- The finger segment next to the palm of a robot hand, 34 mm between parallel axes. Datum: the lower axis.
- Below, it turns in a fork 9.8 mm wide with cheeks of 4.8 mm radius, whose floor stops it at straight, 4.5 mm under the axis. On the side away from the sensor, an ear of the palm's shell closes round the cheek and rises 8 mm above the axis.
- Above, it carries the next segment's lugs, 9.2 mm over both, which stop 4.5 mm under their axis, on this part and chiefly on the back piece behind it.
- Pivots are 4 mm with a flat at 3.5. The lower one must turn with this part, the upper one in it.
- An 11 x 12 x 2.1 mm rotary sensor sits on the upper pivot, 6.8 mm off centre.
- A 2.5 x 1 mm nylon strap pulls 32 N along the front, and bends as both joints fold 90 degrees.
- Each joint has an opening spring, 7.6 mm across, with one leg here.
- A sensor ribbon is laid in from behind and held by a separate back piece.
- Pushed back, the finger loads the lower joint with 344 N mm and the upper with 202.
- Yearly need: 60.

Two joints, a strap and a ribbon share a section about 16 mm square, so each gets its own layer: strap in front, pivots in the middle, ribbon behind.

The lower end has two 2 mm lugs with the spring between them. Their D holes are broached 0.02 mm under the pivot, which then turns with the link. The upper fork is drilled to 4.1 mm. One cheek grows to 9 mm off centre and houses the sensor.

The strap runs behind a bridge, over lips of R6 and R10. Bent round R6, its surface strains by 0.5 / 6.5 = 7.7%; a sharper lip would wear it out sooner.

The back is cut away 3.8 mm behind the axes for the cover piece, with a 2 mm peg and two screw holes. Lugs and cheeks stay whole with this part, as they carry the moments.

It is printed in PLA with the parting face up, so the pull runs along the layers.

CAD program (CadQuery, mm):

```python
"""First link."""

import math
import cadquery as cq

TAPPER_PILOT, PILOT_RUN_OUT = 1.6, 0.8
MEDIUM = 6.5
PLAY, LEAD_IN, FAR = 0.2, 0.4, 60  # FAR: a cut of this length goes right through
PEG_D, PEG_L = 2, 1.2
PIVOT_D = 4
BORE = 4.1
PIVOT_HEAD = 5.6
PIVOT_SEAT = -6.5
KEY_D, KEY_FLAT = 3.98, 1.49  # in the lugs, broached tight, so that the pivot follows its link without play
SLOT, LUG, FORK, LUG_R = 2.6, 4.6, 4.9, 4.3  # half widths between the lugs, over them and in the fork; the lugs' radius
FLOOR = 1.1  # of the windows
STOP, COIL_ROOM = 4.5, 4.1  # the shoulder that stops a joint at straight, and the spring's room
HOUSING_X, HOUSING_Y, HOUSING_TOP, HOUSING_FOOT, POT_FLOOR = 9, 6.5, 8.9, 9, 6.8
HOUSING_NOSE, HOUSING_ROUND, HOUSING_EDGE = [(-1, HOUSING_TOP), (-4.3, 6.8), (-HOUSING_Y, 3)], 6, 0.6
POT_W = 11
POT_SHOULDER = 2.5
POT_NOSE = 6.5
POT_TIP = 1.8
POT_WIRES = -6.5
TERMINAL_Y = 2.5
TERMINAL_W = 1.2
WIRE_SLOT = 1.1
POT_PLAY = 0.15
WIPER_WAY, WIPER_GROOVE = [(3.7, -3), (3.7, 3.4), (0, 7.1)], (0.9, 0.7)  # y, z; width, depth: under the potentiometer, to the wiper's terminal at its nose
BRANCH_X, BRANCH_FLOOR, BRANCH_W = (0.8, 3), 2.8, 1.7  # the groove that leads a potentiometer's three wires off the ribbon
SHOULDER_GAP = 0.3
WIRE = 0.6
COIL_R = 3.5
LEG_SLANT = 8
LEG_SEAT = 8
LEG_FLOOR = 2
LEDGE_T = (0.5, 1.8)
SPLIT, LUG_BACK = 3.8, 8.3  # y and z from which a link's back is a cover; the lugs stay whole with the front
STRAP_T = 1
STRAP_WAY, STRAP_ROOM = 1.7, 0.7  # half width of its slots, and the room behind it
RIBBON_WAY = 1.6
RIBBON_FLOOR = 3.4
CLAMP_R = 1.5
FIRST_L = 34
FIRST_ROWS = [(-5, -8.3, 8.3, -7.8, 7.6, 2.7), (10, -8.3, 8.3, -7.9, 7.6, 2.7), (24, -8, 8, -7.6, 7.4, 2.7), (44, -7.4, 7.4, -7.2, 7.2, 2.7)]
EAR_TOP, FINGER_CHEEK = 8, 6.9
CHEEK_LAND = 5.6  # a link's thin cheek ends in a land instead of an edge
FIRST_BRIDGE = (9.7, FIRST_L - 11.3)
BRIDGE_ARCH, BRIDGE_BEVEL = 0.8, 0.7  # a bridge's far edge stands so much higher in the middle, and is bevelled
FIRST_STRAP = (-2.7, (17.2, 6), (17.5, 10))
BACK_SCREW_X = 4.1
FIRST_CLAMP = (14, 23)
FIRST_RAMP = ((HOUSING_TOP, 8, -5.6, 4.4, 3), FIRST_L - HOUSING_FOOT)
FIRST_ARCH = (3.2, 15, -6)  # over the base window: z, diameter, y
BACK_GRIP = 1.2
KNUCKLE_CHEEK = 4.8


def ledge_y(z):
    """The face that a spring's leg bears on, so far from the pivot."""
    slant = math.radians(LEG_SLANT)
    return (COIL_R + WIRE / 2) / math.cos(slant) - z * math.tan(slant)


def block(x, y, z):
    """A box between two limits on each axis; one number stands for that much to each side."""
    limits = [sorted(v) if isinstance(v, tuple) else (-v, v) for v in (x, y, z)]
    sizes = [high - low for low, high in limits]
    return cq.Workplane("XY", origin=tuple(low for low, _ in limits)).box(*sizes, centered=False)


def rod(start, end, d):
    way = cq.Vector(*end) - cq.Vector(*start)
    return cq.Solid.makeCylinder(d / 2, way.Length, cq.Vector(*start), way)


def across(corners, x0, x1, rounds=()):
    """A side profile of (y, z) corners, from x0 to x1; rounds are (corner number, radius)."""
    body = cq.Workplane("YZ", origin=(x0, 0, 0)).polyline(corners).close().extrude(x1 - x0)
    for k, r in rounds:
        middle = ((x0 + x1) / 2, *corners[k])
        body = body.edges(cq.selectors.NearestToPointSelector(middle)).fillet(r)
    return body


def groove(plane, origin, corners, width, depth):
    """A round-ended groove along a line of corners on a plane."""
    body = cq.Workplane(plane, origin=origin)
    for a, b in zip(corners, corners[1:]):
        angle = math.degrees(math.atan2(b[1] - a[1], b[0] - a[0]))
        body = body.union(
            cq.Workplane(plane, origin=origin)
            .pushPoints([((a[0] + b[0]) / 2, (a[1] + b[1]) / 2)])
            .slot2D(math.dist(a, b) + width, width, angle)
            .extrude(depth)
        ) if body.objects and isinstance(body.val(), cq.Shape) else (
            cq.Workplane(plane, origin=origin)
            .pushPoints([((a[0] + b[0]) / 2, (a[1] + b[1]) / 2)])
            .slot2D(math.dist(a, b) + width, width, angle)
            .extrude(depth)
        )
    return body


def lead_in(x, z, d):
    """The chamfer at the mouth of a bore that opens towards -x."""
    return cq.Solid.makeCone(d / 2 + LEAD_IN, d / 2, LEAD_IN, cq.Vector(x, 0, z), cq.Vector(1, 0, 0))


def between(rows, share):
    """The row at a share of the way through the rows, on curves that never overshoot them."""
    steps = [math.dist(a[:1] + a[-5:-1], b[:1] + b[-5:-1]) for a, b in zip(rows, rows[1:])]
    return blend(rows, steps, share * sum(steps))


def blend(rows, steps, s):
    rates = [[(v - u) / h for u, v in zip(a, b)] for a, b, h in zip(rows, rows[1:], steps)]
    slopes = [rates[0], *([2 * p * q / (p + q) if p * q > 0 else 0 for p, q in zip(a, b)] for a, b in zip(rates, rates[1:])), rates[-1]]
    k = 0
    while k < len(steps) - 1 and s > steps[k]:
        s, k = s - steps[k], k + 1
    t, h = s / steps[k], steps[k]
    return [(1 + 2 * t) * (1 - t) ** 2 * a + t * (1 - t) ** 2 * h * p + t * t * (3 - 2 * t) * b + t * t * (t - 1) * h * q for a, b, p, q in zip(rows[k], rows[k + 1], slopes[k], slopes[k + 1])]


def full(angle, n):
    """A point of the unit outline of fullness n: 2 is a circle, 5 nearly a square."""
    c, s = math.cos(angle), math.sin(angle)
    r = (abs(c) ** n + abs(s) ** n) ** (-1 / n)
    return r * c, r * s


def oval(z, x0, x1, y0, y1, n):
    spots = [full(math.pi / 2 + k * math.pi / 10, n) for k in range(20)]
    points = [cq.Vector((x0 + x1 + u * (x1 - x0)) / 2, (y0 + y1 + v * (y1 - y0)) / 2, z) for u, v in spots]
    return cq.Wire.assembleEdges([cq.Edge.makeSpline(points, periodic=True, parameters=[float(k) for k in range(21)])])


def skin(rows):
    """A smooth solid along z through the rows."""
    count = 2 * len(rows)
    return cq.Solid.makeLoft([oval(*between(rows, k / count)) for k in range(count + 1)])


def pot_outline(gap):
    w, nose = POT_W / 2 + gap, POT_NOSE + gap
    return [(-w, -w), (w, -w), (w, POT_SHOULDER), (POT_TIP, nose), (-POT_TIP, nose), (-w, POT_SHOULDER)]


def leg_seat(z, side):
    """The ribbon's channel is deepened for a leg of the spring, which lies under a ledge beside it: 1 in the farther link, -1 in the nearer."""
    reach = side * LEG_SEAT
    seat = [(LEG_FLOOR, z), (ledge_y(0), z), (ledge_y(LEG_SEAT), z + reach), (LEG_FLOOR, z + reach)]
    return block(RIBBON_WAY, (LEG_FLOOR, FAR), (z, z + reach)).union(across(seat, *sorted((0, side * SLOT))))


def ramp_section(z, x, front, back, r):
    return (
        cq.Workplane("XY", origin=(0, 0, z))
        .moveTo(FORK, front)
        .lineTo(x - r, front)
        .tangentArcPoint((x, front + r), relative=False)
        .lineTo(x, back)
        .lineTo(FORK, back)
        .close()
        .val()
    )


length = FIRST_L
near, far = FIRST_BRIDGE
ramp, ramp_top = FIRST_RAMP
end = length - STOP

part = cq.Workplane(obj=skin(FIRST_ROWS)).cut(block((FORK, FAR), FAR, (ramp_top + 1, FAR)))

# The cheek that holds the potentiometer.
corners = [(-HOUSING_Y, ramp_top), (HOUSING_Y, ramp_top), (HOUSING_Y, length + HOUSING_TOP), *((u, length + v) for u, v in HOUSING_NOSE)]
housing = (
    across(corners, FORK, HOUSING_X, [(k, HOUSING_ROUND) for k in (3, 4, 5)])
    .faces(">X")
    .edges("not (<Z or >Y)")
    .fillet(HOUSING_EDGE)
)
ramp_foot = cq.Solid.makeLoft(
    [ramp_section(*ramp), ramp_section(ramp_top, HOUSING_X, -HOUSING_Y, HOUSING_Y, HOUSING_EDGE)], True
)
part = part.union(housing.union(cq.Workplane(obj=ramp_foot)))

# The near end of a link: two lugs with the pivot's key, whose heels stop the joint at straight, and the window between them.
# It is open to the back: the spring's leg swings free there until the pivot is in, and is then pressed down a ramp and snaps under its ledge.
front = FIRST_ROWS[1][3] - 0.3
heels = [(front, near), (-LUG_R, 0), (-LUG_R, -LUG_R), (0.5, -LUG_R), (FLOOR, -STOP), (FLOOR, -FAR), (-FAR, -FAR), (-FAR, near)]
window = [(-FAR, near), (FLOOR, near), (FLOOR, COIL_ROOM), (FAR, COIL_ROOM), (FAR, -FAR), (-FAR, -FAR)]
key = cq.Workplane("YZ").circle(KEY_D / 2).extrude(LUG, both=True).cut(block(FAR, FAR, (KEY_FLAT, FAR)))
part = (
    part.cut(block(FAR, FAR, (-FAR, -STOP)))
    .cut(block((-FAR, -LUG), FAR, (-FAR, EAR_TOP + SHOULDER_GAP)))
    .cut(block((LUG, FAR), FAR, (-FAR, KNUCKLE_CHEEK + SHOULDER_GAP)))
    .cut(across(heels, -LUG, LUG, [(2, LUG_R - 0.1)]))
    .cut(across(window, -SLOT, SLOT))
    .cut(key)
    .cut(lead_in(-LUG, 0, PIVOT_D))
)
for s in (-1, 1):
    bevel = [(s * (LUG - LEAD_IN), -STOP), (s * LUG, -STOP + 2 * LEAD_IN), (s * LUG, -STOP)]
    part = part.cut(cq.Workplane("XZ").polyline(bevel).close().extrude(FAR, both=True))
part = part.cut(leg_seat(0, 1))
edge, root = (ledge_y(0) + thick for thick in LEDGE_T)
along = cq.Vector(0, ledge_y(LUG_BACK) - ledge_y(0), LUG_BACK)
ledge = cq.Workplane("XY").polyline([(0, edge), (RIBBON_WAY, edge), (SLOT, root), (SLOT, FAR), (0, FAR)]).close().val()
part = part.cut(cq.Workplane(obj=cq.Solid.extrudeLinear(ledge, [], along)))

# The far end of a link: the gap for the next link's lugs, the far cheek's top, the pivot's bores and the seat of the spring's leg.
cheek = [(-FINGER_CHEEK, far), (-FINGER_CHEEK, length + FINGER_CHEEK), (FAR, length + FINGER_CHEEK), (FAR, length + FAR), (-FAR, length + FAR), (-FAR, far)]
part = (
    part.cut(block(FORK, FAR, (end, length + FAR)))
    .cut(block(FORK, (-FAR, FLOOR), (far, length)))
    .union(block(SLOT - SHOULDER_GAP, (FLOOR, LEG_FLOOR), (end, length - COIL_ROOM)))
    .cut(rod((-FAR, 0, length), (FAR, 0, length), BORE))
    .cut(rod((-FAR, 0, length), (PIVOT_SEAT, 0, length), PIVOT_HEAD + 0.5))
    .cut(lead_in(PIVOT_SEAT, length, BORE - PLAY))
    .cut(lead_in(FORK, length, BORE - PLAY))
    .cut(leg_seat(length, -1))
    .cut(across(cheek, -FAR, -FORK, [(1, FINGER_CHEEK - 0.1)]))
)

# The bridge's far edge.
arch = (
    cq.Workplane("XZ", origin=(0, FLOOR, 0))
    .moveTo(-FORK, far - BRIDGE_ARCH)
    .threePointArc((0, far - 0.05), (FORK, far - BRIDGE_ARCH))
    .lineTo(FORK, far + 1)
    .lineTo(-FORK, far + 1)
    .close()
    .extrude(FAR)
)
part = part.cut(arch)
part = part.edges(cq.selectors.NearestToPointSelector((0, FIRST_ROWS[1][3], far))).chamfer(BRIDGE_BEVEL)

# The potentiometer's pocket, with room for its terminals and a groove for the wiper's wire, which comes in at the foot.
wires_y = (BRANCH_FLOOR + SPLIT) / 2
wiper_way = [(u, length + v) for u, v in [(wires_y, POT_WIRES), *WIPER_WAY]]
part = (
    part.cut(across([(u, length + v) for u, v in pot_outline(POT_PLAY)], POT_FLOOR, FAR))
    .cut(block((POT_FLOOR, FAR), (-TERMINAL_Y - TERMINAL_W, SPLIT), (length + POT_WIRES - WIRE_SLOT, length)))
    .cut(block((POT_FLOOR, FAR), WIRE_SLOT, (length, length + POT_NOSE + TERMINAL_W)))
    .cut(groove("YZ", (POT_FLOOR - WIPER_GROOVE[1], 0, 0), wiper_way, *WIPER_GROOVE))
)

# The strap's slot behind a bridge, over its lips.
strap_y, near_lip, far_lip = FIRST_STRAP
face, back = strap_y - STRAP_T / 2, strap_y + STRAP_T / 2 + STRAP_ROOM
low, high = near_lip[0] - near_lip[1], sum(far_lip)
strap_way = [(-FAR, low - 2), (-FAR, low), (face, low), (face, high), (-FAR, high), (-FAR, high + 1), (back, high + 1), (back, low - 2)]
part = part.cut(across(strap_way, -STRAP_WAY, STRAP_WAY, [(2, near_lip[1]), (3, far_lip[1])]))

# The ribbon's channel, and the groove from the ribbon's clamp to the foot of the potentiometer's pocket.
branch = [(BRANCH_X[0], FIRST_CLAMP[1] - CLAMP_R), (BRANCH_X[1], length + POT_WIRES), (POT_FLOOR + WIRE_SLOT / 2, length + POT_WIRES)]
part = part.cut(block(RIBBON_WAY, (RIBBON_FLOOR, FAR), (0, length))).cut(
    groove("XZ", (0, SPLIT, 0), branch, BRANCH_W, SPLIT - BRANCH_FLOOR)
)

z, d, y = FIRST_ARCH
part = part.cut(rod((0, y, z), (0, -FAR, z), d)).cut(block((-FAR, 0), (CHEEK_LAND, FAR), (end, FAR)))

# The back is a separate cover, held by two screws and a peg.
pilots = (
    cq.Workplane("XZ", origin=(0, SPLIT, 0))
    .pushPoints([(s * BACK_SCREW_X, sum(FIRST_CLAMP) / 2) for s in (-1, 1)])
    .circle(TAPPER_PILOT / 2)
    .extrude(MEDIUM + PILOT_RUN_OUT - BACK_GRIP)
)
peg = (
    cq.Workplane("XZ", origin=(-BACK_SCREW_X, SPLIT, end - PEG_D - PLAY))
    .circle(PEG_D / 2)
    .extrude(-PEG_L)
    .faces(">Y")
    .chamfer(LEAD_IN)
)
result = (
    part.cut(block((-FAR, LUG + PLAY), (SPLIT, FAR), (LUG_BACK, end + PLAY)))
    .cut(block(FAR, (SPLIT, FAR), (HOUSING_TOP + PLAY, end + PLAY)))
    .cut(pilots)
    .union(peg)
)
```
